- Carries the free-swivelling front wheel of a 4.5 kg cleaning robot. Heights are from the floor.
- Swivels in an upright tube of the chassis, bore 6.2 mm narrowing to 6.0, from the plate's underside at 22.5 up to an open end at 31.5.
- Wheel: 19 diameter, 11 wide, on a 3 mm steel pin at height 9.5, trailing the swivel axis by 6.
- Must turn fully round inside a 37 mm hole in the belly, whose underside is at 10.
- Load 15 N, up to 45 N on a bump, with 15 N sideways at the pin.
- Grit, hair and wet floors.
- Needed: 30,000 a year.

Stem, thrust face and both cheeks come out of one mould in glass-filled nylon, which is strong and tough, though its glass wears the softer plastic of the chassis where they rub.

A disc of 30 mm turns just under the chassis plate and takes the weight. The stem above it is 5.7 mm at its tip and has about 0.3 mm of play. It ends 0.2 mm above the tube, so a washer and screw in its cored end hold the fork without clamping it.

A PTFE washer of 20 × 6.2 × 0.5 mm lies between the disc and the plate. Without it the fork wouldn't swivel freely. With friction of about 0.3 at both the disc and the floor, the disc would hold it with 15 N × 0.3 × 10 mm = 45 N mm, and the wheel turns it with only 15 N × 0.3 × 6 mm = 27 N mm, so the wheel would skid. At a friction of 0.1 the washer holds with at most 15 N × 0.1 × 10 mm = 15 N mm, and the stem in its tube adds about 4. That makes 19, which the wheel overcomes. The disc's top is at 21.9, which leaves the washer 0.1 mm of play, and its underside at 20 clears the wheel by 1 mm.

If the stem took all the bending, 45 N × 6 mm plus 15 N × 13 mm makes at most 465 N mm, at the tube's mouth. On the stem's 19.7 mm³ there that is 24 MPa, low for this material.

The cheeks are 2.4 mm thick at the disc, with about 0.4 mm beside the wheel. They widen upward to the disc and end 5.5 mm above the floor. Holes of 2.97 mm grip the pin.

The model, in CadQuery:

```python
"""Caster fork."""

import math
import cadquery as cq

DRAFT = 0.6  # of the stem and the cheeks; the disc's rim and the pin holes have none
PLAY = 0.2  # between mouldings
SIDES = (-1, 1)
PILOT = 2.3


def slope(run, angle=DRAFT):
    return abs(run) * math.tan(math.radians(angle))


PLATE_UNDER = 22.5
CASTER_D = 19
CASTER_W = 11
TRAIL = 6
STEM_D = 6
STEM_TOP = 31.5
WASHER_T = 0.5  # PTFE washer between the disc and the chassis plate

top, inner = PLATE_UNDER - WASHER_T - 0.1, CASTER_W / 2 + 0.4
disc_under = top - 1.9
stem_root, stem_end = top - 0.5, STEM_TOP + PLAY
stem_h = stem_end - stem_root

disc = cq.Workplane("XY", origin=(0, 0, disc_under)).circle(15).extrude(top - disc_under)

cheek_outline = (
    cq.Workplane("YZ")
    .polyline([(-TRAIL - 4.5, 5.5), (-TRAIL + 4.5, 5.5), (6, top), (-12, top)])
    .close()
    .extrude(20, both=True)
    .edges("|X")
    .edges("<Z")
    .fillet(3)
)
cheeks = (
    cq.Workplane("XY", origin=(0, 0, disc_under))
    .pushPoints([(side * (inner + 1.1), -3) for side in SIDES])
    .rect(2.4, 22)
    .extrude(-disc_under, taper=DRAFT)
    .intersect(cheek_outline)
)

stem = (
    cq.Workplane("XY", origin=(0, 0, stem_root))
    .circle((STEM_D - 0.3) / 2 + slope(stem_h))
    .extrude(stem_h, taper=DRAFT)
)

# Cored hole for a thread-forming screw, with a lead-in.
taper = slope(stem_h) / 2
pilot = (
    cq.Workplane("XZ")
    .polyline([
        (0, stem_end),
        (PILOT / 2 + 0.3, stem_end),
        (PILOT / 2 + taper, stem_end - 0.4),
        (PILOT / 2 - taper, stem_root),
        (0, stem_root),
    ])
    .close()
    .revolve(360, (0, 0, 0), (0, 1, 0))
)

caster_pin_room = (
    cq.Workplane("YZ", origin=(-12, 0, 0))
    .center(-TRAIL, CASTER_D / 2)
    .circle(2.97 / 2)
    .extrude(52)
)

result = disc.union(cheeks).union(stem).cut(pilot).cut(caster_pin_room)
```
